A small opening passes right through a robot's forearm, from one side cover to the other. Board dust could creep from it under the covers, where belts and motors run. We need a seal round the opening, one on each side, 800 a year.

The opening is 22 × 12 mm with fully round ends. Round it the casting offers a flat land at least 5 mm wide. The cover comes down on this land with a rim 2.5 mm wide that follows the opening's edge. The cover's own feet, elsewhere, hold the gap between rim and land at 1 mm. No screw is near, so nothing pulls the rim down here. Covers come off for repairs, often with the forearm on its side, and the seal must not get lost. It will be wiped with a damp cloth.

With no screw nearby, the seal has to be soft enough to close under a plastic rim that is only held at a distance. I use closed-cell foam, 1.5 mm thick, which the 1 mm gap squeezes by a third. Closed cells don't soak up water from the cloth.

The shape is a ring whose inside follows the 22 × 12 mm opening exactly, so there is no ledge for dust. It is 4.5 mm wide, or 31 × 21 outside. That stays within the 5 mm land and leaves 2 mm beyond the 2.5 mm rim for a cover that sits slightly off.

The foam has an adhesive back. The ring has no screws through it to hold it, so it sticks to the casting and stays there when the cover comes off. Both sides take the same piece, cut flat from sheet.

The part in FreeCAD (millimetres):

```python
"""Eye gasket."""

import FreeCAD as App
import Part
from FreeCAD import Vector

GASKET = 1.5
EYE = [(46, 0, 6), (56, 0, 6)]  # the opening through the forearm


def outline(discs, inset=0.0):
    """The closed line of tangent arcs round the discs, moved in by inset."""
    (xa, y, r), (xb, _, _) = discs
    r -= inset
    return Part.Wire([
        Part.LineSegment(Vector(xa, y - r, 0), Vector(xb, y - r, 0)).toShape(),
        Part.Arc(Vector(xb, y - r, 0), Vector(xb + r, y, 0), Vector(xb, y + r, 0)).toShape(),
        Part.LineSegment(Vector(xb, y + r, 0), Vector(xa, y + r, 0)).toShape(),
        Part.Arc(Vector(xa, y + r, 0), Vector(xa - r, y, 0), Vector(xa, y - r, 0)).toShape(),
    ])


def eye_gasket_blank():
    return Part.Face(outline(EYE, -4.5)).cut(Part.Face(outline(EYE)))


result = eye_gasket_blank().extrude(Vector(0, 0, GASKET))
Part.show(result)
```
